The elbow of a small printing arm is driven through two belts, and two upright shafts carry the wheels. One design should serve both places, so that a repairer stocks a single spare. Heights are in mm from the lowest wheel or clamp on each shaft.

| Place | Lower piece | Middle | Upper piece |
|---|---|---|---|
| Elbow | clamp 0 to 14, pulley 19 to 37 | bearing rings 38.5 to 69.5 | none |
| Countershaft | pinion 0 to 16 | bearing rings 19.5 to 50.5 | pulley 59 to 77 |

- All bores are 8 mm. Pieces slide on by hand and are held by M3 or M4 set screws.
- The set screws must not slip, nor raise burrs that jam the bores.
- Wheels are set in height at assembly, by a millimetre or two.
- Largest torque: 2.2 N m.
- At that torque the belt between the two shafts pulls each sideways with about 115 N (2,200 N mm / 19.1 mm, the elbow pulley's pitch radius), 20 mm below the middle of the nearest bearing.
- Dry indoor air, no lubrication of the bores.
- 1,000 shafts a year, two per machine.

One length must suit both stacks, which are 69.5 and 77 mm tall. At 75 mm the shaft reaches through the elbow's stack, and on the countershaft it stops 1 mm inside each outer wheel, clear of the set screws. The upper pulley's screw sits at 73 mm, 3 mm below the shaft's end; if that pulley is raised, the shaft is slid up with it, or the screw would run off the flat.

The diameter is 7.99 mm, ground, so the 8 mm bores slide on with 0.01 mm of play. Stainless steel 303 turns easily and does not rust in the bare bores.

A flat runs the whole length, 3.5 mm from the axis. It is 0.5 mm deep and 3.9 mm wide. Every set screw lands on it wherever its wheel is set, and any burr stays below the round surface. Taken as a 7.5 mm round, the section sees 16 × 2,200 / (π × 7.5³) = 27 MPa of shear at 2.2 N m. The belt's pull bends it with 115 × 20 = 2,300 N mm, which adds 32 × 2,300 / (π × 7.5³) = 56 MPa. Together they count as √(56² + 3 × 27²) = 73 MPa, which is low for this steel: even annealed, it yields at about 200 MPa or more.

The shaft is turned and chamfered 0.5 mm at both ends, then ground, and milled flat last. The flat's long edges are then deburred, as a milling burr there would stand above the round surface and jam the bores.

The part in build123d (millimetres):

```python
"""Arm shaft. Its z is 0 at its lower end, which stands 2 below the elbow's clamp, or 1 above the lower face of the countershaft's pinion."""

from build123d import *

SHAFT_D, SHAFT_PLAY, SHAFT_L, SHAFT_FLAT, SHAFT_CHAMFER = 8, 0.01, 75, 3.5, 0.5
UP = (Align.CENTER, Align.CENTER, Align.MIN)


def block(x, y, z, mode=Mode.ADD):
    with Locations((x[0], y[0], z[0])):
        Box(x[1] - x[0], y[1] - y[0], z[1] - z[0], align=Align.MIN, mode=mode)


with BuildPart() as part:
    Cylinder((SHAFT_D - SHAFT_PLAY) / 2, SHAFT_L, align=UP)
    chamfer(part.edges().filter_by(GeomType.CIRCLE), SHAFT_CHAMFER)
    block((SHAFT_FLAT, SHAFT_D), (-SHAFT_D, SHAFT_D), (0, SHAFT_L), Mode.SUBTRACT)

result = part.part
```
